- Fastens a robot's gripping head to its wrist shaft and limits the wrist to half a turn.
- Datum: the shaft's axis and the block's middle plane.
- Shaft: 15 mm, ending 12.5 mm beyond the middle plane, with a 3 mm cross pin in that plane, parallel to the head's plate.
- Head's plate: underside 24 mm above the axis; two M5 countersunk screws 19 mm apart in the middle plane, reaching 10 mm into the block.
- Stop: a fixed rib on the gearbox side. It spans radii 13 to 21 mm on both sides of the axis, its top is 13 mm from the middle plane, and its flank lies 3 mm off a line through the axis that stands square to the head's plate at both ends of the turn. A 6 mm steel pin in the block is to land on it at both ends.
- Load: 4 N m from the drive; 17 N m against the stop when a cow leans on the head.
- Wet and dirty; 2 a year.

The head turns with this block, so its weight is carried all the time: 6061, milled from flat bar, 30 x 25 x 39 mm. The 25 mm thickness leaves 0.5 mm between block and rib and finishes flush with the shaft's end.

A 15 mm bore takes the shaft, with 7.5 mm of wall beside and below it. The 3 mm pin hole crosses all 30 mm and is drilled from both ends before the bore is machined, since a thin drill would wander on breaking into the bore.

The stop pin sits 17 mm above the axis, the middle of the rib's length. Its 3 mm radius equals the flank's offset, so the two landings are exactly 180° apart. Leaning gives 17 / 0.017 = 1,000 N there. Spread over 8.5 mm of pin in the block that is 20 MPa; as the pin is loaded on its free end, the pressure rises to about 105 at the hole's mouth, which 6061 bears.

Two M5 threads, 12 mm deep, open in the top face. At 9.5 mm from the middle they pass beside the stop pin's hole.

CAD program (build123d, mm):

```python
"""Pivot block."""

from build123d import *

SIDES = (-1, 1)  # to each side of the shaft
TOP = (Align.CENTER, Align.CENTER, Align.MAX)
PITCH = {3: 0.5, 4: 0.7, 5: 0.8, 6: 1, 8: 1.25, 10: 1.5, 12: 1.75}
PIN = 3
PIVOT_BEARING = (15, 28, 7, 19.2)  # 6902
STOP_PIN = 6
STOP_PIN_R = 17
STOP_PIN_IN = 8.5
BLOCK, BLOCK_L, BLOCK_TOP, BLOCK_SCREWS, BLOCK_TAP = 30, 25, 24, 19, 12


def frame(origin, z, x=None):
    return Location(Plane(origin=origin, x_dir=x, z_dir=z))


def tapped(d, depth, pitch=None):
    """A blind thread, drilled three pitches deeper."""
    pitch = pitch or PITCH[d]
    Hole(d / 2, depth)
    Hole(round(d - pitch, 1) / 2, depth + 3 * pitch)


def cross_hole(z, d=PIN, turn=0):
    with Locations(Rot(0, 0, turn) * Location((0, 0, z), (0, 90, 0))):
        Hole(d / 2)


def side_hole(x, z, d, depth):
    """A hole along y, through the block."""
    with Locations(Location((x, 0, z), (90, 0, 0))):
        Hole(d / 2, depth)


STOP_PIN_SEAT = frame((0, -BLOCK_L / 2, STOP_PIN_R), (0, -1, 0))

with BuildPart() as block:
    with Locations((0, 0, BLOCK_TOP)):
        Box(BLOCK, BLOCK_L, BLOCK_TOP + BLOCK / 2, align=TOP)
    side_hole(0, 0, PIVOT_BEARING[0], BLOCK_L)
    cross_hole(0)
    with Locations(STOP_PIN_SEAT):
        Hole(STOP_PIN / 2, STOP_PIN_IN + 1)
    with Locations(*[(s * BLOCK_SCREWS / 2, 0, BLOCK_TOP) for s in SIDES]):
        tapped(5, BLOCK_TAP)

result = block.part
```
